We need the cross members for a welded machine table. Each one closes a 900 mm gap between two upright or horizontal members whose facing sides are flat and 80 mm wide. Two of the three lie directly under a heavy top plate, with their upper faces flush with the neighbouring members. The third ties the legs together near the floor, and the end of a long rail, also 80 mm square, meets its side 270 mm from the middle.

Take 3,500 N spread along the length as the worst load. That is half of the plate and the equipment on it. Sag should stay below 0.3 mm, because dowelled stations stand on the plate. Both ends will be closed by their neighbours. The table stands in a dry hall and is painted after assembly. Quantity: 3 a year.

The gap sets the length at 900 mm, and the 80 mm neighbours suggest the same width, so that all faces finish flush. I use 80 × 80 × 4 mm square tube in S235, which is cheap, welds easily and needs only two square saw cuts.

Simply supported, the spread load gives 3,500 × 900 / 8 = 394 N m. With a section modulus of about 28 cm³ that is 14 MPa. Sag is about 0.14 mm, half of what is allowed. Stiffness therefore settles the section, not strength.

Welding both ends shut would trap hot air, which can blow through the last of the weld. One 4.5 mm vent hole at mid-length, through one wall only, lets it out. Nothing else is cut into the tube.

The part in CadQuery (millimetres):

```python
"""Short rail."""

import cadquery as cq

TABLE_W = 1080
TUBE, TUBE_WALL, LEG_IN = 80, 4, 50
SHORT_RAIL = TABLE_W - 2 * LEG_IN - TUBE


def square_tube(size, wall, length):
    """A length of hollow section along x, about its middle."""
    inside = size - 2 * wall
    bore = cq.Workplane("XY").box(length, inside, inside).edges("|X").fillet(wall)
    return cq.Workplane("XY").box(length, size, size).edges("|X").fillet(2 * wall).cut(bore)


length = SHORT_RAIL
size = TUBE
wall = TUBE_WALL

vent = cq.Workplane("XZ", origin=(0, size / 2, 0)).circle(4.5 / 2).extrude(wall)

result = square_tube(size, wall, length).cut(vent)
```
